Design the front and sides of the upright cabinet on a small factory tractor, 100 a year, with no money for moulds. It is the cabinet's visible face, and the frame to which floor, shelf and rear sheet are fixed.

Datum is the middle of its lower rear edge. The cabinet is 440 mm wide. A bumper runs ahead of it, curved to 915 mm about a point 733 mm behind the datum; the cabinet must stay 35 mm behind it all across. On top lies a 2 mm button panel. The panel's upper face is 630 mm above the datum at the rear and falls forward by 4 degrees.

On the right side, 80 mm forward and 86 mm up, sits a charging block 56 × 32 mm. Two terminals with 10 mm heads, 14 mm apart one above the other, pass inward from it. Its two M4 screws are 46 mm apart.

One sheet wraps front and sides, so the visible face has no seam. It is 1.2 mm DC01, laser-cut flat with its openings, then rolled to the bow, bent at both corners on a press brake and welded to the parts inside; at 100 a year a rolled sheet beats any mould.

The bumper settles the bow: 915 − 35 = 880 mm about the same centre. The front then rises 25 mm over its width, which stiffens a thin sheet that would drum if it were flat. Corners of 12 mm radius lead into straight sides.

The upper edge is cut at the panel's 4 degrees, 2.05 mm below its upper face, so the panel lies over the edge and hides it.

The charging window is 30 × 28 mm. The terminal heads span 24 mm, which leaves 2 mm above and below, and the 56 × 32 mm block still covers the window. Two 4.5 mm holes take its screws.

The model, in build123d:

```python
"""Tower shell. X forward, Y left, Z up; the brief's datum, the middle of the lower rear edge, is at (165, 0, 155)."""

from math import asin, atan2, cos, hypot, sin
from build123d import *

SIDES = (1, -1)  # left, right
SKIN = 1.2
THIN = 2
CLEAR = {3: 3.4, 4: 4.5, 5: 5.5, 6: 6.6, 8: 9}  # ISO 273 clearance holes
HALF = 220
NOSE_X, NOSE_R, NOSE_CORNER = 312, 880, 12
BOW_FLAT = 3  # between a bow and its corner
TOWER_X, TOWER_FOOT, TOWER_TOP, SLOPE = 165, 155, 785, 4
CHARGE_AT = (245, 241)
CHARGE_SCREWS = 23
CHARGE_WINDOW = (30, 28)
PANEL = Location((TOWER_X, 0, TOWER_TOP), (0, SLOPE, 0))
Y = Vector(0, 1, 0)


def level(z):
    return Plane.XY.offset(z)


def along(y):
    """Sketch plane with (x, z) as its coordinates; it faces -y."""
    return Plane.XZ.offset(-y)


def oblongs(plane, centres, w, h, radius=0):
    with BuildSketch(plane) as sketch:
        with Locations(*centres):
            RectangleRounded(w, h, radius) if radius else Rectangle(w, h)
    return sketch.sketch


def discs(plane, centres, d):
    with BuildSketch(plane) as sketch:
        with Locations(*centres):
            Circle(d / 2)
    return sketch.sketch


def bowed(plane, start, apex, bow, corner, inset=0):
    """Plan of the body from x = start to a bowed end with round corners."""
    way = 1 if apex > start else -1
    angle = asin((HALF - corner) / hypot(bow - corner, BOW_FLAT)) - atan2(BOW_FLAT, bow - corner)
    out = Vector(way * cos(angle), sin(angle))
    a = Vector(apex - way * bow, 0) + out * (bow - inset)
    b = a + Vector(-way * sin(angle), cos(angle)) * BOW_FLAT
    centre = b - out * (corner - inset)
    c, d = centre + (out + Y).normalized() * (corner - inset), centre + Y * (corner - inset)
    with BuildSketch(plane) as sketch:
        with BuildLine():
            ThreePointArc(a, (apex - way * inset, 0), (a.X, -a.Y))
            for s in SIDES:
                Line((a.X, s * a.Y), (b.X, s * b.Y))
                ThreePointArc(*[(p.X, s * p.Y) for p in (b, c, d)])
                Line((d.X, s * d.Y), (start, s * d.Y))
            Line((start, d.Y), (start, -d.Y))
        make_face()
    return sketch.sketch


def tower_plan(z, start, inset=0, origin=0):
    return bowed(level(z), start - origin, NOSE_X - origin, NOSE_R, NOSE_CORNER, inset)


def holes(plane, centres, d, reach=10):
    """Holes that reach both ways from the plane."""
    extrude(discs(plane.offset(-reach), centres, d), amount=2 * reach, mode=Mode.SUBTRACT)


def windows(plane, centres, w, h, radius=0, reach=10):
    extrude(oblongs(plane.offset(-reach), centres, w, h, radius), amount=2 * reach, mode=Mode.SUBTRACT)


with BuildPart() as shell:
    extrude(tower_plan(TOWER_FOOT, TOWER_X), amount=TOWER_TOP - TOWER_FOOT)
    extrude(tower_plan(TOWER_FOOT, TOWER_X, SKIN), amount=TOWER_TOP - TOWER_FOOT, mode=Mode.SUBTRACT)
    split(bisect_by=Plane(PANEL).offset(-THIN - 0.05), keep=Keep.BOTTOM)
    windows(along(-HALF), [CHARGE_AT], *CHARGE_WINDOW, 3)
    holes(along(-HALF), [(CHARGE_AT[0] + s * CHARGE_SCREWS, CHARGE_AT[1]) for s in SIDES], CLEAR[4])

result = shell.part
```
